A 70 g blower turning at 25,500 rpm makes a robot vacuum's plastic chassis hum. Each of its three ears needs something soft between it and the chassis.

Taken from the axis of one fixing post:

- The post is 5.9 mm across here and passes up through the ear.
- Below, the chassis offers a cross of ribs, each 1.3 wide and 10.1 long.
- Above, the ear is 10 wide with a 6.1 hole.
- With the blower screwed down, the gap from ribs to ear is 1.6 mm. The part must fill it under light pressure and not rattle.
- The blower's side wall stands 6.5 mm from the axis.
- Warm, dusty exhaust air; years without attention.
- 150,000 a year.

A plain washer does this job, and a plain washer can be cut from sheet on a steel-rule die, with no mould to pay for. EPDM stands warm air for years and keeps its spring.

I take 2 mm sheet. In the 1.6 mm gap it is squeezed by 0.4 mm, a fifth of its thickness. That keeps it in contact on both faces without pressing it hard.

The hole is 5.9 mm, the size of the post, so the washer stays put while the blower is lowered onto it. The outside is 12 mm, just beyond the 10.1 mm ribs and the 10 mm ear, so neither finds an edge to dig into. Both faces are the same, and it cannot be fitted upside down.

CAD program (CadQuery, mm):

```python
"""Fan mount."""

import cadquery as cq

MOUNT_T = 2

outer = 12
inner = 5.9
thickness = MOUNT_T

result = cq.Workplane("XY").circle(outer / 2).circle(inner / 2).extrude(thickness)
```
